A drone's rotor shaft runs in two 6004 ball bearings. This part keeps their inner rings apart.

- Shaft: ground to 20 mm.
- Inner rings: 20 mm bore, about 27 mm outside. Their facing sides are 18 mm apart.
- The outer rings have a fixed spacer of their own, also 18 mm long, with a 37 mm bore. The two lengths must agree, or the bearings are loaded against each other.
- An M8 screw in the shaft's end clamps rings and spacer with about 12 kN. Rotor thrust, up to 580 N, is small beside that.
- It turns with the shaft at up to 2,460 rpm, shut in between the two bearings.
- 600 a year.

Only the length is critical here. A plain turned ring gives two parallel faces 18 mm apart from one clamping, and can be made to the same length as the outer spacer.

The bore is 20.1 mm, so it slides over the ground shaft without scraping it. The outside is 25 mm. That keeps it on the inner rings, 1 mm inside their edge and away from the seals, and 6 mm clear of the outer spacer.

The ring section is 174 mm², so 12 kN presses it with 69 MPa. 6061-T6 carries that easily, and steel would only add weight. Shut in between the bearings it needs no coating, which would also blur the length, so it is only tumbled.

The model, in CadQuery:

```python
"""Inner spacer."""

import cadquery as cq

SHAFT_D = 20
BEARING_W = 12
BEARING_Z = (44, 74)


def ring(bore, d, start, end):
    return (
        cq.Workplane("XY", origin=(0, 0, start))
        .circle(d / 2)
        .circle(bore / 2)
        .extrude(end - start)
    )


def make_inner_spacer():
    return ring(SHAFT_D + 0.1, 25, BEARING_Z[0] + BEARING_W, BEARING_Z[1])


result = make_inner_spacer()
```
